This part is the cutting half of a bypass pruner: jaw, handle core and latch mount. Measure in mm from the pivot axis and the rubbing plane, jaws shut toward +y, this handle on +x.

The hook half lies across the plane. Its edge stands near x 7.5 at y 28, its tip reaches y 65, and its stop flat is at x 0, y −29. A 7.9 bolt shoulder, 5.6 long, carries the pivot under a 13 hexagon head. The spring has a 9.6 bore and 1.2 wire, lies on y −29 and is 30 long when shut, centred on x 0. A sprung latch turns on a 3.5 rivet at (5, −42.5); its eyes sit 7 apart, one with a flat 2.8 from centre, and it must stay parked. The grip's socket starts at (14.6, −42.4), leans out 1.7° and narrows from 8.1 × 10.4 to 5.3 × 6.6 over 100, for a press fit; inner windows start 52 and 88 down.

The hand gives 300 N at y −100. Sap and rain; 100,000 yearly.

A keen edge and a tough neck in one piece suggest 42CrMo4, drop forged, tempered tough and hardened only along the edge. Black nickel helps protect it from rain and sap; honing comes after plating, so the edge itself stays bare.

The plate is 6 mm thick at the pivot and thins by 4.5° to about 2.4 mm at the tip, so it enters the wood easily. The bevel is on the outer face only, 18° with a 23° honed edge, so the wood pushes the blade toward the hook. The bore is 8 mm, 0.1 mm over the bolt's shoulder.

The latch turns on a milled boss 7.5 mm across its faces and 7 mm thick, with a 3.6 mm rivet hole. One face is cut 0.25 mm lower up to a rounded step, and the eye's flat drops behind that step when parked. The stud ends in a milled flat at x 0, the closing stop; its pips hold the coil. Barbs on the tang snap into the grip.

The model, in FreeCAD:

```python
"""Blade half. Faced and bevelled, with holes for the pivot and the latch rivet, and the latch's parking step."""

import FreeCAD as App
import Part
from FreeCAD import Vector
from math import radians, sin, tan

FORGE_DRAFT = 7
FACE_STOCK = 1  # forged onto each face that is milled
PLATE_T = 6  # at the pivot
BLADE_TAPER = (16, 4.5)
SHANK = [(-12.5, -10.5, 2), (-6, -18.6, 2), (7, -19.7, 20), (14.2, -22.5, 2), (17.5, -14.9, 2), (8.3, -7.5, 12)]
BLADE = [(15, 5, 10), (24.5, 46, 44), (-4.5, 65.5, 1.8), (-1.5, 41, 55), (-11.5, 12, 22), (-8, -3, 8), *SHANK]
BLADE_EDGE = [(15, 7.5, 0), (23.5, 44.8, 44), (-7, 63.7, 0)]
BEVEL_ANGLE, BEVEL_LAND, EDGE_ANGLE = 18, 0.2, 23  # on the far side only; the edge is honed after plating
BLADE_FLANK = [(27, -5, 0), (21, 46.5, 44), BLADE_EDGE[-1]]  # forged ahead of the bevel
RIM = 1.4
RIDE, RELIEF = (0, -21, 15), 0.7  # the rubbing faces end in an arc behind the pivot
BLADE_PAD = [RIDE, (90, 69, 0), (-90, 69, 0)]
NECK_ANGLE, RUN_OUT_AT, RUN_OUT_ANGLE = -30, 16, 22  # the outer face runs out toward the neck
FACED_FROM, FACED_TO = (-45, -19.5), (16.5, 70)  # what is milled and ground, square to the neck
STUD_Y, STUD_ROOT_R, STUD_TIP_R, SEAT_X = -29, 3.7, 3.2, 15  # shut, the studs are in line and the seats parallel
NECK = [(30.3, -24.8, 14.5), (10.4, -9.6, 3), (4.6, -18.6, 3), (SEAT_X, -22.7, 2), (SEAT_X, -35.6, 6)]
NOSE_AT, NOSE_R, NOSE_LEAN, NOSE_FILLET = (15.5, -18.6), 5.3, 15, 3  # the neck rises from the shank's inner face
SCOOP_X, SCOOP_R, SCOOP_DEPTH = 11, 8.5, 4  # its faces fall toward the stud
STOP_STOCK = 0.7  # milled off each stud's tip; the two flats meet as the closing stop
PIP_X, PIP_D, PIP_TOP = 11, 4.4, 5.1  # the spring's end coils are twisted on behind the pips
LUG_END = -47
LUG = [(0.6, -38, 4.3), (0.6, LUG_END, 4.3), (15, LUG_END, 2), (19, -32.8, 2), (12, -38, 6)]
NECK_T, LUG_T = 11, 4
TANG_AT, TANG_W, TANG_L, TANG_LEAN, TANG_TAPER = (14.6, -42.4), 8.2, 100, 1.7, 0.8
THIN_FROM, THIN_ANGLE = 12, 1.1  # its faces taper from the bow on
TANG = App.Placement(Vector(*TANG_AT, 0), App.Rotation(Vector(0, 0, 1), TANG_LEAN))
BARBS, BARB_L, BARB_H, BARB_T = (52, 88), 5, 0.8, 3  # snap into windows in the grip's spine
BARB = [(-BARB_H, 0, 0.4), (-BARB_H, -2 * BARB_L, 0.4), (2, -2 * BARB_L, 0.4), (2, 0, 0.4)]
BARB[1] = (BARB_H, -2 * BARB_L, 0.4)
BORE_D = 8
BORE_CHAMFER = 0.4
RIVET_AT = (5, -42.5)
RIVET_D = 3.5
RIVET_PLAY = 0.1
LATCH_GAP = 7
BOSS_D = 8.4
DETENT_AT = 2.5
DETENT_H = 0.25
DETENT_R = 1


def path(corners, close=False, z=0):
    """Lines from corner to corner, each corner rounded to its radius."""
    points = [Vector(x, y, z) for x, y, _ in corners]
    edges = []
    for i, corner in enumerate(points):
        radius = corners[i][2]
        back = (points[i - 1] - corner).normalize()
        ahead = (points[(i + 1) % len(points)] - corner).normalize()
        half = back.getAngle(ahead) / 2
        start = corner + back * (radius / tan(half))
        if i:
            edges.append(Part.LineSegment(end, start).toShape())
        else:
            first = start
        end = start
        if radius:
            middle = corner + (back + ahead).normalize() * (radius / sin(half) - radius)
            end = corner + ahead * (radius / tan(half))
            edges.append(Part.Arc(start, middle, end).toShape())
    if close:
        edges.append(Part.LineSegment(end, first).toShape())
    return Part.Wire(edges)


def inset(corners, distance):
    """The corners of a closed counterclockwise path, moved inward with their radii to match."""
    points = [Vector(x, y, 0) for x, y, _ in corners]
    moved = []
    for i, corner in enumerate(points):
        radius = corners[i][2]
        before = (corner - points[i - 1]).normalize()
        after = (points[(i + 1) % len(points)] - corner).normalize()
        inward = Vector(0, 0, 1).cross(before + after) * (distance / (1 + before.dot(after)))
        if radius:
            radius += -distance if before.cross(after).z > 0 else distance
        moved.append((corner.x + inward.x, corner.y + inward.y, radius))
    return moved


def above(place):
    """The space above a plane."""
    space = Part.makeBox(400, 400, 50, Vector(-200, -200, 0))
    space.Placement = place
    return space


def drafted(corners, height, edge_r, roof=None):
    """What one die half forms: an outline raised with draft, up to a sloping roof if it has one, its top edge rounded."""
    top = inset(corners, height * tan(radians(FORGE_DRAFT)))
    part = Part.makeLoft([path(corners, close=True), path(top, close=True, z=height)], True, True)
    if roof is not None:
        part = part.cut(above(roof))
    if edge_r:
        faces = [f for f in part.Faces if isinstance(f.Surface, Part.Plane) and f.normalAt(0, 0).z > 0.9]
        edges = [edge for face in faces for edge in face.Edges]
        rim = [edge for edge in edges if sum(edge.isSame(other) for other in edges) == 1]
        part = part.makeFillet(edge_r, rim)
    return part


def boss(at, d, height, edge_r):
    top_r = d / 2 - height * tan(radians(FORGE_DRAFT))
    cone = Part.makeCone(d / 2, top_r, height, Vector(*at, 0))
    top_edge = max(cone.Edges, key=lambda edge: edge.CenterOfMass.z)
    return cone.makeFillet(edge_r, [top_edge])


def slope(edge, angle, z=0, rise=PLATE_T):
    """The metal above a slope that rises from z on the left of an edge."""
    start, ahead = [Vector(x, y, z) for x, y, _ in edge[:2]]
    left = Vector(0, 0, 1).cross(ahead - start).normalize()
    section = [(-3, 0), (0, 0), (rise / tan(radians(angle)), rise), (-3, rise), (-3, 0)]
    profile = Part.makePolygon([start + left * x + Vector(0, 0, y) for x, y in section])
    return path(edge, z=z).makePipeShell([profile], True, False, 1)  # mitred corners


def tang_edge(along, side):
    """A place on the tang's inner (-1) or outer (1) edge."""
    offset = Vector(side * (TANG_W / 2 - along * tan(radians(TANG_TAPER))), -along, 0)
    return TANG * App.Placement(offset, App.Rotation())


def tang(neck, length):
    """The upper half of a neck that runs on, without a step, into a straight tapered tang."""
    ends = (0, -1, 8), (length, -1, 2.5), (length, 1, 2.5), (0, 1, 16)
    corners = []
    for along, side, radius in ends:
        at = tang_edge(along, side).Base
        corners.append((at.x, at.y, radius))
    roof = TANG * App.Placement(Vector(0, THIN_FROM, NECK_T / 2), App.Rotation(Vector(1, 0, 0), THIN_ANGLE))
    return drafted(neck + corners, NECK_T / 2, 2, roof=roof)


def handle():
    """Bowed neck with the spring's seat and stud, latch lug and barbed tang: the same on both forgings."""
    tip_x = STUD_TIP_R - STOP_STOCK
    outline = Part.makePolygon([
        Vector(-STOP_STOCK, 0, 0),
        Vector(SEAT_X + 4, 0, 0),
        Vector(SEAT_X + 4, STUD_ROOT_R + 1, 0),
        Vector(SEAT_X - 1, STUD_ROOT_R, 0),
        Vector(tip_x, STUD_TIP_R, 0),
    ])
    tip = Part.Arc(
        Vector(tip_x, STUD_TIP_R, 0),
        Vector(tip_x - STUD_TIP_R * sin(radians(45)), STUD_TIP_R * sin(radians(45)), 0),
        Vector(-STOP_STOCK, 0, 0),
    ).toShape()
    stud = Part.Face(Part.Wire(outline.Edges + [tip])).revolve(Vector(0, 0, 0), Vector(1, 0, 0), 360)
    stud = stud.translated(Vector(0, STUD_Y, -STUD_ROOT_R * sin(radians(FORGE_DRAFT))))  # sunk, for draft at the parting
    fittings = (
        stud.common(above(App.Placement()))
        .fuse(boss((PIP_X, STUD_Y), PIP_D, PIP_TOP, 1.5))
        .fuse(drafted(LUG, LUG_T / 2, 1.5))
    )
    for along in BARBS:
        barb = drafted(BARB, BARB_T / 2, 0)
        barb.Placement = tang_edge(along, -1)
        fittings = fittings.fuse(barb)
    fittings = fittings.fuse(fittings.mirror(Vector(0, 0, 0), Vector(0, 0, 1)))

    scoop = Part.makeCone(0, SCOOP_R, SCOOP_DEPTH, Vector(SCOOP_X, STUD_Y, NECK_T / 2 - SCOOP_DEPTH))
    neck = tang(NECK, TANG_L).cut(scoop)
    neck = neck.fuse(neck.mirror(Vector(0, 0, 0), Vector(0, 0, 1)))

    high = NECK_T / 2 + RELIEF + 0.1
    room = [(2 * NOSE_R, 0, 0), (NOSE_R, 0, NOSE_FILLET), (NOSE_R - high * tan(radians(NOSE_LEAN)), -high, 1.5),
            (1, -high, 0), (2 * NOSE_R, -NECK_T, 0)]
    upright = App.Placement(Vector(*NOSE_AT, RELIEF), App.Rotation(Vector(1, 0, 0), 90)) * App.Placement(
        Vector(0, 0, 0), App.Rotation(Vector(0, 1, 0), 60)
    )
    nose = Part.Face(path(room, close=True)).revolve(Vector(0, 0, 0), Vector(0, 1, 0), 180)
    nose.Placement = upright
    return neck.cut(nose).fuse(fittings)


def forging(jaw, taper, pad, slopes):
    """A half as it leaves the dies, with stock on both faces of its plate."""
    roof = App.Placement(Vector(0, taper[0], PLATE_T - RELIEF), App.Rotation(Vector(1, 0, 0), -taper[1]))
    part = drafted(jaw, PLATE_T + FACE_STOCK - RELIEF, 1, roof=roof).translated(Vector(0, 0, RELIEF))
    run_out = App.Placement(Vector(0, 0, 0), App.Rotation(Vector(0, 0, 1), NECK_ANGLE)) * App.Placement(
        Vector(RUN_OUT_AT, 0, PLATE_T), App.Rotation(Vector(0, 1, 0), RUN_OUT_ANGLE)
    )
    part = part.cut(above(run_out))
    for metal in slopes:
        part = part.cut(metal)
    raised = drafted(jaw, RELIEF + FACE_STOCK, 0).common(drafted(pad, PLATE_T, 0))
    return part.fuse(raised.mirror(Vector(0, 0, RELIEF / 2), Vector(0, 0, 1))).fuse(handle())


def facing():
    """What mill and grinder take off both faces of a jaw, and off the tip of the stud."""
    part = Part.makeBox(2, 2 * STUD_TIP_R, 2 * STUD_TIP_R, Vector(-2, STUD_Y - STUD_TIP_R, -STUD_TIP_R))
    for z in (-2, PLATE_T):
        layer = Part.makeBox(
            FACED_TO[0] - FACED_FROM[0], FACED_TO[1] - FACED_FROM[1], 2, Vector(*FACED_FROM, z)
        )
        part = part.fuse(layer.rotated(Vector(0, 0, 0), Vector(0, 0, 1), NECK_ANGLE))
    return part


def blade_forging():
    latch_boss = boss(RIVET_AT, BOSS_D, LATCH_GAP / 2 + FACE_STOCK, 1)  # the latch turns on its faces
    return (
        forging(BLADE, BLADE_TAPER, BLADE_PAD, [slope(BLADE_FLANK, BEVEL_ANGLE, RIM)])
        .fuse(latch_boss)
        .fuse(latch_boss.mirror(Vector(0, 0, 0), Vector(0, 0, 1)))
    )


part = (
    blade_forging()
    .cut(facing())
    .cut(slope(BLADE_EDGE, BEVEL_ANGLE, BEVEL_LAND))
    .cut(slope(BLADE_EDGE, EDGE_ANGLE))
)
for way in (1, -1):
    part = part.cut(Part.makeCylinder(BOSS_D / 2, 2, Vector(*RIVET_AT, way * (LATCH_GAP / 2 + 1) - 1)))

detent = Part.makeBox(
    BOSS_D + DETENT_R,
    BOSS_D,
    3,
    Vector(RIVET_AT[0] + DETENT_AT - BOSS_D, RIVET_AT[1] - BOSS_D / 2, LATCH_GAP / 2 - DETENT_H),
)
detent = detent.makeFillet(DETENT_R, [edge for edge in detent.Edges if edge.BoundBox.YLength > BOSS_D / 2])

bore = Part.makeCylinder(BORE_D / 2, 2 * PLATE_T, Vector(0, 0, -PLATE_T))
countersink_r = BORE_D / 2 + BORE_CHAMFER
countersink = Part.makeCone(0, countersink_r, countersink_r, Vector(0, 0, PLATE_T - countersink_r))
rivet_hole = Part.makeCylinder((RIVET_D + RIVET_PLAY) / 2, 2 * PLATE_T, Vector(*RIVET_AT, -PLATE_T))

result = part.cut(detent).cut(bore.fuse(countersink)).cut(rivet_hole).removeSplitter()
Part.show(result)
```
